This bar joins a motor crank at the top of a robot's thigh to a lever on the shin, and so bends and straightens the knee.

- Two parallel 15 mm pins, 400 mm apart. Each runs in a plain bush, 17 mm outside and 15 mm long, held by this part.
- It moves in a 16 mm slot at the crank and a 15.6 mm slot at the shin.
- Along its middle, the thigh's front wall comes within 9.5 mm of the line between the pins.
- Near the ends, a post at the crank comes within 7.3 mm of that line, and the knee pin within 7.6 mm.
- Load: 10.3 kN in mid travel and 27.5 kN at the end of the range. It pulls when the knee straightens and pushes when it folds.
- Enclosed, with some dust. It swings with the leg, so it must be light.
- 200 a year.

Buckling under the 27.5 kN push sets the shape. A plain bar 14 mm deep and 15 mm thick, as deep as the ends allow, would buckle at about 15 kN (π² × 71,700 × 3,430 / 400²). The middle has more room, so the link swells to 18 mm there, tapering from 60 to 100 mm from each pin. That raises the limit to about 29 kN. The margin is only some 6%, and the front wall leaves no room for more.

In tension the eyes are weakest. Their radius is 13 mm round a 17 mm hole, which gives 27,500 / (2 × 4.5 × 15) = 204 MPa. 7075-T6 bears that at a third of steel's weight.

The thickness is 15 mm throughout, which leaves 0.3 mm a side in the tighter slot. Sideways, the long bushes hold the ends square against buckling. The link is milled from flat bar, with both eyes reamed in one jig.

The part in OpenSCAD (millimetres):

```openscad
// Knee link. Bellied against buckling when it folds the knee.

$fn = 96;

THIGH = 400;
LINK_WIDTH = 15;
LINK_DEPTH = 14;
LINK_EYE = 13;
LINK_BELLY = 18;
LINK_NECK = 60;
LINK_TAPER = 40;
LINK_BUSH = [15, 17, 15];

module link_outline(length, depth, eye, blend = 12) {
    offset(r = -blend) offset(delta = blend) {
        translate([0, -depth / 2]) square([length, depth]);
        for (x = [0, length])
            translate([x, 0]) circle(eye);
    }
}

half = [
    [LINK_NECK, LINK_DEPTH / 2],
    [LINK_NECK + LINK_TAPER, LINK_BELLY / 2],
    [THIGH - LINK_NECK - LINK_TAPER, LINK_BELLY / 2],
    [THIGH - LINK_NECK, LINK_DEPTH / 2]
];

module link() {
    linear_extrude(LINK_WIDTH, center = true)
        difference() {
            union() {
                link_outline(THIGH, LINK_DEPTH, LINK_EYE);
                polygon(concat(half, [for (i = [len(half) - 1 : -1 : 0]) [half[i][0], -half[i][1]]]));
            }
            for (x = [0, THIGH])
                translate([x, 0]) circle(d = LINK_BUSH[1]);
        }
}

link();
```
